Upper front of a chiller, before live parts; 1,000 yearly. Datum: centreline x, case front y, ground z.

Room: x ±159, z 351 to 559. The frame behind (y 1.2) has 4.8 screws at x/z 138/400, 138/458, 40/440, and ball-stud clips at −138/378 and −138/530.

The controls' face is centred on x 62.5 and leans 13.5°, with its top at y −13, z 559. Measured down it:
- film 173 × 94.5, from 5.5
- display 50.3 × 19, at 29
- keys 24 × 9, at 67.75 and 82.25, across 0 and ±39, pressed with 20 N; the film must flex round them
- board 9.7 behind, 2.2 screws at 20 (±62) and 84 (±62, ±19.5)

A level tube, 15 thick, stands at x −70.5, front y −39.5, upright from z 429 to 449; beyond, it bends back at radius 53 to z 376 and 502. Marks at z 421.5 and 482.5. Badge 28 × 110 at x −131.5, z 452.

Windows, recesses and screw bosses in one visible part, 1,000 times a year, pay for an injection mould. Flame-retardant ABS suits a cover before live parts. Walls are 3 mm, with 1.5° of draft toward the open back.

The front bows out to 53 mm before the case. The controls' face is cut back into it on the right; on the left the full bow leaves room for the level tube. There a scoop 6 mm deep, with a slot 115 × 11 mm, brings the wall to about 2 mm from the tube's upright part, and two grooves mark the levels. At the upper one the tube has bent back by another 10 mm, so the level is to be read with the eye at that height.

Film and badge lie in recesses 0.5 mm deep, which hide their edges. Round each pair of keys the floor sinks another 0.8 mm, so the film can flex; 1.7 mm of wall remains.

Three long bosses reach back to the frame for the screws. Two more take ball studs on the left, where no screw is offered. Six short posts hold the board close round the keys. Their pilot holes stand square to the controls' face, 13.5° off the mould's draw, where straight core pins would lock. So they are drilled after moulding, 1.7 mm wide and 7 mm deep, from the open back: a jig holds the bezel tilted by those 13.5°, and a stop ends the holes 2.2 mm short of the film's recess. This adds six drilled holes to each bezel, but spares the mould six slanting cores that would have to move.

The model, in CadQuery:

```python
"""Bezel."""

import math
import cadquery as cq

BOTH = (-1, 1)
HALF = 159
HEIGHT = 559
SKIN = 1.2
BOARD_PILOT = (1.7, 7)
WALL, DRAFT, RIM_Y, NOSE_Y, BOW_R = 3, 1.5, -0.5, -53, 960
LEAN = math.tan(math.radians(DRAFT))
BEZEL_Z, STEP_X, STEP_DRAFT, BROW_Y, SLOPE = 358, -27, 7, -13, 13.5
SIGHT_X = -70.5
SIGHT_Z = 452
SIGHT = (115, 11)
SCOOP = (143, 30)
SCOOP_DEEP = 7
MARK_X, MARK, MARKS_APART = -45, (13, 0.7), 61
SLIT_X, SLIT = 137, (3.5, 17)  # in the bezel's underside
BADGE_X = -131.5
BADGE = (28, 110)
FILM = 0.5
PANEL_X = 62.5
OVERLAY_W = 173
OVERLAY_TOP = -5.5
FILTER_H = 48.5
KEYPAD_H = 46
DISPLAY, DISPLAY_V = (50.3, 19, 8), -29
KEY = (24, 9)
KEY_RISE = 0.6
KEY_PITCH = (39, 14.5)
KEYS_V = -75
KEY_PLAY = 0.3
KEY_RELIEF, KEY_RELIEF_DEEP = (34, 33), 0.8  # the film lies free round each pair of keys, so that one clicks at about 3 N
KEYS = [(i * KEY_PITCH[0], KEYS_V + j * KEY_PITCH[1] / 2) for j in (1, -1) for i in (-1, 0, 1)]
SWITCH_H = 9.5
BOARD_TOP = KEY_RISE - FILM - KEY_PLAY - SWITCH_H
BOARD_HOLES = [(s * u, v) for u, v in ((62, -20), (62, -84), (19.5, -84)) for s in BOTH]


def bow(x):
    return NOSE_Y + BOW_R - math.sqrt(BOW_R ** 2 - x ** 2)


def on_bow(x, z):
    """A workplane that touches the bowed front."""
    turn = cq.Location((0, 0, 0), (0, 0, 1), math.degrees(math.asin(x / BOW_R)))
    place = cq.Location((x, bow(x), z)) * turn * cq.Location((0, 0, 0), (1, 0, 0), 90)
    return cq.Workplane(cq.Plane(place))


PANEL = cq.Location((PANEL_X, BROW_Y, HEIGHT), (1, 0, 0), 90 - SLOPE)
BEZEL_SCREWS = [(x, SKIN, z) for x, z in ((138, 400), (138, 458), (40, 440))]
BEZEL_STUDS = [(-138, RIM_Y, z) for z in (378, 530)]  # before the tank, where no driver has room


def on_panel(u, v, w):
    """A workplane parallel to the sloped panel."""
    return cq.Workplane(cq.Plane(PANEL * cq.Location((u, v, w))))


def behind_panel(u, v):
    """A workplane that faces the front, from 6 mm behind a point of the panel."""
    return cq.Workplane("XZ", origin=(PANEL * cq.Location((u, v, -6))).toTuple()[0])


def rounded(width, height, radius):
    return cq.Sketch().rect(width, height).vertices().fillet(radius)


def plan(inset):
    """The bowed front, seen from above, as a prism with drafted sides."""
    x = HALF - inset + LEAN * bow(HALF)
    return (
        cq.Workplane("XY")
        .moveTo(-x, bow(x) + inset)
        .threePointArc((0, bow(0) + inset), (x, bow(x) + inset))
        .lineTo(HALF - inset, RIM_Y)
        .lineTo(inset - HALF, RIM_Y)
        .close()
        .extrude(HEIGHT + 10)
    )


def across(z0, z1, y):
    """A prism along x from the rim to y, with drafted top and bottom."""
    rise = LEAN * (RIM_Y - y)
    return (
        cq.Workplane("YZ")
        .polyline([(RIM_Y, z0), (RIM_Y, z1), (y, z1 - rise), (y, z0 + rise)])
        .close()
        .extrude(HALF + 5, both=True)
    )


def bezel_body(inset):
    step = (
        cq.Workplane("XY")
        .box(500, 1000, 2000, centered=(False, True, True))
        .rotate((0, 0, 0), (0, 0, 1), -STEP_DRAFT)
        .translate((STEP_X - inset, BROW_Y, 0))
    )
    slope = on_panel(0, 0, -inset).box(400, 500, 80, centered=(True, True, False)).intersect(step)

    def on_rim(e):
        c = e.Center()
        return c.y < RIM_Y - 1 and (abs(c.x) > HALF - 6 or not BEZEL_Z + 6 < c.z < HEIGHT - 6)

    return (
        plan(inset)
        .intersect(across(BEZEL_Z + inset, HEIGHT - inset, NOSE_Y - 5))
        .cut(slope)
        .edges()
        .filter(on_rim)
        .fillet(1 if inset else 2.5)
    )


def scoop(grow):
    return (
        on_bow(SIGHT_X, SIGHT_Z)
        .workplane(offset=1)
        .slot2D(SCOOP[0] + grow, SCOOP[1] + grow, 90)
        .workplane(offset=-SCOOP_DEEP - grow / 2)
        .slot2D(SIGHT[0] + grow, SIGHT[1] + grow, 90)
        .loft()
    )


def bezel_skin():
    """The bezel as its front shows it, with recesses and openings."""
    sight = (
        cq.Workplane("XZ", origin=(SIGHT_X + 0.4, bow(SIGHT_X) + 10, SIGHT_Z))
        .slot2D(*SIGHT, 90)
        .extrude(8, taper=-4)
    )
    badge = (
        on_bow(BADGE_X, SIGHT_Z)
        .placeSketch(rounded(BADGE[0] + 1, BADGE[1] + 1, 3.5))
        .extrude(FILM, both=True)
    )
    overlay = (
        on_panel(0, OVERLAY_TOP - (FILTER_H + KEYPAD_H) / 2, 0)
        .placeSketch(rounded(OVERLAY_W + 1.4, FILTER_H + KEYPAD_H + 1.4, 3))
        .extrude(FILM, both=True)
    )
    skin = bezel_body(0).cut(scoop(0)).cut(sight).cut(badge).cut(overlay)
    for s in BOTH:  # full and low
        skin = skin.cut(on_bow(MARK_X, SIGHT_Z + s * MARKS_APART / 2).rect(*MARK).extrude(FILM, both=True))
    display = (
        behind_panel(0, DISPLAY_V)
        .placeSketch(rounded(DISPLAY[0] + 2, DISPLAY[1] + 4, 1))
        .extrude(10, taper=-3)
    )
    skin = skin.cut(display)
    for u, v in KEYS:
        skin = skin.cut(behind_panel(u, v + 1.3).slot2D(*KEY).extrude(10, taper=-3))
    inward = PANEL * cq.Location((0, KEYS_V, -FILM), (1, 0, 0), 180)
    relief = (
        cq.Workplane(cq.Plane(inward))
        .rarray(KEY_PITCH[0], 1, 3, 1)
        .placeSketch(rounded(*KEY_RELIEF, 6))
        .extrude(KEY_RELIEF_DEEP, taper=20)
    )
    return skin.cut(relief)


def bezel_room():
    """The two slits, and the hollow behind the bezel less the scoop's back and the board's posts"""
    room = bezel_body(WALL).cut(scoop(6))
    length, slope = 8, math.radians(SLOPE)
    flare = 2 * length * math.tan(math.radians(0.6))
    for u, v in BOARD_HOLES:
        post = (
            on_panel(u, v + 0.8, BOARD_TOP)
            .rect(4.4, 7)
            .workplane(offset=length * math.cos(slope))
            .center(0, -length * math.sin(slope))
            .rect(4.4 + flare, 7 + flare)
            .loft(ruled=True)
        )
        room = room.cut(post)
    slits = (
        cq.Workplane("XZ", origin=(0, RIM_Y, BEZEL_Z))
        .pushPoints([(s * SLIT_X, 0) for s in BOTH])
        .rect(SLIT[0], 4 * WALL)
        .extrude(SLIT[1], taper=3)
    )
    return room.union(slits)


def bezel_boss(place, length):
    """It takes a screw or a ball stud"""
    return (
        cq.Workplane("XY", origin=place)
        .polyline([(2, 0), (4.8, 0), (5.2, -length), (0, -length), (0, 1 - length), (1.6, 1 - length)])
        .close()
        .revolve(360, (0, 0), (0, 1))
    )


bezel = bezel_skin().cut(bezel_room())
for place, length in zip(BEZEL_SCREWS + BEZEL_STUDS, (42.5, 37, 41.4, 40.8, 40.8)):
    bezel = bezel.union(bezel_boss(place, length))
pilots = (  # drilled after moulding, since they stand off the mould's draw
    on_panel(0, 0, BOARD_TOP)
    .pushPoints(BOARD_HOLES)
    .circle(BOARD_PILOT[0] / 2)
    .extrude(BOARD_PILOT[1], both=True)
)

result = bezel.cut(pilots)
```
